- Rating plate for the front panel of a mains-powered welding carriage; 500 a year.
- It also hides the flush head of an earth stud.
- Datum: centre of the mains socket. Its round flange is 35 mm across and lies on the panel.
- Stud head: 11 mm to the right, 32.5 mm down.
- Two panel screws with heads of 5.5 mm: 33.5 mm left and right, 34 mm down. They must stay free for a screwdriver.
- The panel's lower edge is 44 mm down.
- Exposed to spatter, gloves and solvent wipes. The text must stay legible, and is added to the blank plate later.

The free field is a strip between socket, screws and panel edge. A plate of 60 × 25 mm, centred 26.5 mm under the socket, fills it: its ends stop 0.75 mm short of the screw heads, and its lower edge is 5 mm above the panel's.

Its upper edge would run under the socket's flange, so I cut an arc of 17.8 mm radius there, 0.3 mm clear of the flange. That gains height for text without shrinking the whole plate. The stud's head is well inside the outline.

Printed film would suffer from spatter and solvent. Aluminium 5052, 0.46 mm thick and anodised black, stands both and takes a laser-marked text. Corners of 5 mm radius don't catch gloves. The blank is laser-cut, since an outline this simple doesn't justify a punch at 500 a year, and it is glued on, so the panel needs no more holes.

The part in OpenSCAD (millimetres):

```openscad
// Nameplate.
// Stuck on under the mains socket, over the head of the earth stud.
// The origin is the middle of the plate's glued back, 26.5 below the socket's centre; Y is up and Z points out of the panel.
// MAINS_Z and NAMEPLATE_Z are heights above the floor.

$fn = 96;

MAINS_Z = 101;
MAINS_SOCKET = [19, 35, 14.2, 3];
NAMEPLATE = [60, 25, 0.46];
NAMEPLATE_Z = 74.5;
NAMEPLATE_R = 5;

module nameplate() {
    linear_extrude(NAMEPLATE[2])
        difference() {
            offset(r = NAMEPLATE_R)
                square([NAMEPLATE[0] - 2 * NAMEPLATE_R, NAMEPLATE[1] - 2 * NAMEPLATE_R], center = true);
            translate([0, MAINS_Z - NAMEPLATE_Z])
                circle(r = MAINS_SOCKET[1] / 2 + 0.3);
        }
}

nameplate();
```
